Hook from which a tool balancer hangs. Datum: centre of the hook's foot; y up, x across, z toward the front, in mm.

- Above: a closed eye of 10 mm round steel, which must sit over x0.
- Below: shaft Ø12, entering 17 from the foot, held by a Ø5 rivet along z at y8, 21 under its heads.
- Latch: a channel, 16 wide inside, centred on z0, on a Ø4 rivet along z at x−10, y31.5. It swings 38° inward. Shut, it bears on the inside of the hook's tip near x−12.5, y58.5.
- Latch spring: on a Ø5×7 spacer in front of the pivot, starting at z0.8. One leg rests on the hook near x−6.4, y26.
- Load: 200 N, of which 147 N is the tool and the rest the balancer's own 5.35 kg; proof 1,470 N; estimated 4 kN blow when a falling tool is caught.
- Indoors, painted; 20,000 yearly.

People work below this hook, so it should bend long before it breaks. I forge it in 42CrMo4 and heat treat it.

The seat is 23 mm across and centred over the shaft, so the load hangs straight. At the side of the bow the section is about 18 mm wide and 13 mm thick. The proof load bends it with 1,470 N × 20.5 mm = 30 N m. Even with half the section modulus of a full rectangle, 351 mm³, that is 86 MPa.

The section is rounded at the seat and thinner at the back. The tip flares outward past the latch's contact and leads the eye in.

The shank is 23 mm thick, which leaves over 5 mm round the 12.3 mm bore. It has flat spots for the rivet's heads.

A small lug carries the latch. Its front face is at z0.8 for the spacer, and a boss behind reaches to 0.3 mm from the latch's cheek and centres it. Everything parts on one flat plane.

The model, in CadQuery:

```python
"""Top hook."""

from math import cos, radians, sin, tan
import cadquery as cq


def polar(r, angle):
    return cq.Vector(r * cos(radians(angle)), r * sin(radians(angle)))


SHANK_D, SHANK_H, SHANK_CROWN = 23, 24, 2
HOOK_CENTRE, HOOK_SEAT_R = 61.5, 11.5
HOOK_NECK = [(-5, 22, 10.5, 22, 13, 1), (-4, 31, 11, 29, 13, 1), (-1.5, 41, 13.5, 36, 13, 1), (4, 48.5, 22, 42.5, 13, 1)]
HOOK_TIP = [(-12.5, 58.5, -22, 61.5, 9.5, 0.2), (-17.5, 52, -23.5, 57.5, 8, 0), (-25, 48, -27, 55, 7, 0)]
HOOK_BOW = [(-20, 30, 13, 1), (10, 29.5, 13, 1), (40, 28.5, 13, 1), (70, 27, 13, 1), (100, 25.5, 12.5, 1), (130, 23.5, 12, 0.8), (160, 22, 11, 0.5)]
SWIVEL_D = 12
SWIVEL_DEPTH = 17
SWIVEL_PLAY = 0.3
HOOK_RIVET_D, HOOK_RIVET_Z, HOOK_RIVET_GRIP = 5, 8, 21
PIVOT, PIVOT_LUG_R, PIVOT_LUG_FRONT, PIVOT_LUG_BACK, LATCH_RIVET_D = (-10, 31.5), 4.5, 0.8, -3, 4
LATCH_T = 1
LATCH_W = 18
PIVOT_BOSS_H = LATCH_W / 2 - LATCH_T - 0.3


def rounded(corners):
    """A polygon from (x, y) or (x, y, corner radius)."""
    outline = cq.Wire.makePolygon([cq.Vector(*c[:2]) for c in corners], close=True)
    for x, y, r in [c for c in corners if len(c) == 3]:
        corner = min(outline.Vertices(), key=lambda v: (v.Center() - cq.Vector(x, y)).Length)
        outline = outline.fillet2D(r, [corner])
    return outline


def drilled(d, depth):
    """The room that a twist drill leaves."""
    return (
        cq.Workplane("XY")
        .polyline([(0, 0), (d / 2, 0), (d / 2, depth), (0, depth + 0.3 * d)])
        .close()
        .revolve(360, (0, 0), (0, 1))
    )


def halved(rows):
    """The rows, with one more on a smooth curve between each two."""
    ends = [[2 * u - v for u, v in zip(*rows[:2])], *rows, [2 * v - u for u, v in zip(*rows[-2:])]]
    between = [[(9 * (b + c) - a - d) / 16 for a, b, c, d in zip(*ends[k:k + 4])] for k in range(len(rows) - 1)]
    return [row for pair in zip(rows, between) for row in pair] + [rows[-1]]


def hook_section(x0, y0, x1, y1, thickness, step):
    """A round seat and a thinner back, in a plane square to the hook's."""
    inner, outer = cq.Vector(x0, y0), cq.Vector(x1, y1)
    width, half = (outer - inner).Length, thickness / 2
    crease, back = (0.45 * width, half * (1 - 0.25 * step)), half * (0.87 - 0.2 * step)
    seat = [(0, 0), (0.07 * width, half * (0.5 + 0.15 * step)), (0.25 * width, half * (0.87 + 0.13 * step)), crease]
    rear = [crease, (0.75 * width, back), (0.94 * width, 0.6 * back), (width, 0)]
    way = (outer - inner).normalized()
    return (
        cq.Workplane(cq.Plane(origin=inner, xDir=way, normal=way.cross(cq.Vector(0, 0, 1))))
        .spline(seat)
        .spline(rear)
        .spline([(x, -y) for x, y in reversed(rear)])
        .spline([(x, -y) for x, y in reversed(seat)])
        .wire()
        .val()
    )


def hook_forging():
    """The hook lies in x and y, its shank along y."""
    r = SHANK_D / 2
    edge = lambda radius, angle: (polar(radius, angle) + cq.Vector(0, HOOK_CENTRE)).toTuple()[:2]
    bow = [(*edge(HOOK_SEAT_R, angle), *edge(outer_r, angle), *rest) for angle, outer_r, *rest in HOOK_BOW]
    hook = cq.Workplane(obj=cq.Solid.makeLoft([hook_section(*row) for row in halved(HOOK_NECK + bow + HOOK_TIP)]))
    x0, y0, x1, y1, thickness, _ = HOOK_TIP[-1]
    tip = cq.Workplane("XY", origin=((x0 + x1) / 2, (y0 + y1) / 2, 0)).sphere(thickness / 2 + 0.3)

    # Both ends fall away from the parting line
    draft = (
        cq.Workplane("YZ", origin=(-r - 1, 0, 0))
        .polyline([(0, 0), (1, r + 0.1), (SHANK_H, r + 0.1), (SHANK_H + SHANK_CROWN, 0), (SHANK_H, -r - 0.1), (1, -r - 0.1)])
        .close()
        .extrude(SHANK_D + 2)
    )
    shank = (
        cq.Workplane("XY")
        .rect(r, SHANK_H + SHANK_CROWN, centered=False)
        .revolve(360, (0, 0), (0, 1))
        .intersect(draft)
        .edges("%ELLIPSE")
        .fillet(1.5)
    )

    x, y = PIVOT
    lug = rounded([(x - PIVOT_LUG_R, y - PIVOT_LUG_R, PIVOT_LUG_R - 0.1), (-7, y - PIVOT_LUG_R), (-7, SHANK_H - 1), (3, SHANK_H - 1), (3, y + 8), (x - PIVOT_LUG_R, y + 3.5, 3.5)])
    lug_front = cq.Workplane("XY").add(lug).toPending().extrude(PIVOT_LUG_FRONT, taper=7)
    lug_end = lug.offset2D(PIVOT_LUG_BACK * tan(radians(7)), "intersection")[0].translate(cq.Vector(0, 0, PIVOT_LUG_BACK))
    lug_back = cq.Workplane(obj=cq.Solid.makeLoft([lug, lug_end], True))

    hook = hook.union(tip).union(shank).union(lug_front).union(lug_back)
    for side in (1, -1):
        hook = hook.cut(
            cq.Workplane(obj=cq.Solid.makeCone(4.5, 5.5, 2, cq.Vector(0, HOOK_RIVET_Z, side * HOOK_RIVET_GRIP / 2), cq.Vector(0, 0, side)))
        )
    # A boss centres the latch; spacer and spring lie on the other side
    boss = cq.Solid.makeCone(PIVOT_LUG_R - 0.5, PIVOT_LUG_R - 1.25, PIVOT_BOSS_H, cq.Vector(x, y, 0), cq.Vector(0, 0, -1))
    return hook.union(cq.Workplane(obj=boss))


hook = hook_forging().cut(drilled(SWIVEL_D + SWIVEL_PLAY, SWIVEL_DEPTH + 1))
for place, d in (((0, HOOK_RIVET_Z), HOOK_RIVET_D + 0.1), (PIVOT, LATCH_RIVET_D + 0.1)):
    hook = hook.cut(cq.Workplane("XY").moveTo(*place).circle(d / 2).extrude(SHANK_D, both=True))

result = hook
```
